- On a robot's hollow forearm, a lock nut (M130 × 2) clamps a large gear and a taper roller bearing in one stack. This piece passes the clamp from one to the other.
- Datum: forearm axis, gear's end face.
- The bearing's inner ring begins 38 mm from the gear; it has a 140 mm bore.
- The shaft between them is 140.02 mm.
- Another gear turns close by, its teeth 77 mm from the axis.
- It must not touch the bearing's cage or outer ring.
- All parts of the stack turn together, in oil.
- The bearing's preload depends on this stack staying true.
- One per robot, 400 a year.

Between a 140.02 mm shaft and teeth that pass at 77 mm radius there is little room for a wall. A 150 mm outside leaves 2 mm to the teeth, and a 140.2 mm bore slides over the shaft without a press. That makes a ring 4.9 mm thick and 38 mm long.

The thin wall is still ample. Its area is π/4 × (150² − 140.2²) = 2,230 mm², so every 100 kN of clamp costs only 45 MPa. C45 needs no hardening for that.

What matters is that both ends are flat and parallel, since an error there tilts the bearing's ring. The ring has plain square ends with no steps, and is turned from tube, which wastes far less steel than a solid bar.

The part in CadQuery (millimetres):

```python
"""Gear spacer."""

import cadquery as cq

WHEEL_SPACER = [(70.1, 0), (75, 0), (75, 38), (70.1, 38)]

profile = WHEEL_SPACER

result = cq.Workplane("XZ").polyline(profile).close().revolve(360, (0, 0), (0, 1))
```
